Two ball bearings take the thrust of a small lead screw. They sit in a shelf, and this piece holds them down. Datum: the shelf's top face at z 0, on the screw's axis.

- The bearings' seat is a 19 mm bore. The upper bearing's outer ring ends at z −1.0, but each bearing may be 0.12 mm narrow.
- Only the outer rings may be touched, and they must always be squeezed tight.
- A spinning collar of 11 mm passes through the middle. Above z 5.0 it widens to 17 mm, and above z 11.8 to 46 mm.
- The screw can push the bearings up with 320 N if the lift is driven onto its lower stop.
- A neighbouring plate, which can be shifted, comes as near as 21 mm to the axis.
- 100 a year.

The piece must press on the bearings, never on the shelf. A spigot 1.4 mm long enters the seat and meets the outer ring at z −1.0, which holds the flange 0.4 mm above the shelf. With both bearings 0.12 mm narrow, 0.16 mm is still left, so the screws always squeeze the rings.

The spigot is 18.8 mm, an easy fit in the 19 mm bore. The hole through it is 16.5 mm, which keeps the inner rings and the 11 mm collar free.

The flange is 34 mm across and 4 mm thick. Its top lies at z 4.4, 0.6 mm under the spinning hub. Three 3.4 mm holes on a 26 mm circle take M3 screws. Each carries about 107 N of the 320 N, and their heads pass outside the 17 mm hub and end at z 7.4, below the 46 mm disc.

It is turned from 6061-T6 bar, drilled in a jig and anodised.

The part in build123d (millimetres):

```python
"""Bearing retainer.

z = 0 is the flange's underside, 0.4 above the shelf's top face. SHELF_Z and the heights worked out from it count from the product's feet.
"""

import math
from build123d import *

UP = (0, 0, 1)
RIGHT = (1, 0, 0)
FRONT = (0, 1, 0)
ON = (Align.CENTER, Align.CENTER, Align.MIN)
UNDER = (Align.CENTER, Align.CENTER, Align.MAX)
CLEAR = {3: 3.4, 4: 4.5, 5: 5.5, 6: 6.6}
PILOT_PLAY = 0.1
SHELF_Z = 268.5
SHELF_T = 16
SHELF_TOP = SHELF_Z + SHELF_T / 2
THRUST_BEARING = (8, 19, 6)
THRUST_TOP = SHELF_TOP - 1
RETAINER_D, RETAINER_T, RETAINER_PCD, SHOULDER_BORE = 34, 4, 26, 16.5
RETAINER_Z = SHELF_TOP + 0.4  # clear of the shelf, so that its screws squeeze even two bearings that are each 0.12 narrow


def facing(point, out):
    """The place at point whose z runs along out."""
    return Plane(point, x_dir=FRONT if out[0] else RIGHT, z_dir=out).location


def circle_of(pcd, count, start=0, centre=(0, 0)):
    turns = [math.radians(start + k * 360 / count) for k in range(count)]
    return [(centre[0] + pcd / 2 * math.cos(t), centre[1] + pcd / 2 * math.sin(t)) for t in turns]


def holes(points, out, d, depth, pointed=False):
    """Holes into the face that looks along out; pointed ones end in the drill's cone."""
    with Locations(*[facing(p, out) for p in points]):
        Cylinder(d / 2, depth, align=UNDER, mode=Mode.SUBTRACT)
        if pointed:
            with Locations((0, 0, -depth)):
                Cone(0, d / 2, 0.3 * d, align=UNDER, mode=Mode.SUBTRACT)


RETAINER_HOLES = circle_of(RETAINER_PCD, 3, 30)

# Its spigot enters the seat and presses the outer rings onto the shelf's shoulder
with BuildPart() as retainer:
    Cylinder(RETAINER_D / 2, RETAINER_T, align=ON)
    Cylinder(THRUST_BEARING[1] / 2 - PILOT_PLAY, RETAINER_Z - THRUST_TOP, align=UNDER)
    Hole(SHOULDER_BORE / 2)
    holes([(x, y, RETAINER_T) for x, y in RETAINER_HOLES], UP, CLEAR[3], RETAINER_T)

result = retainer.part
```
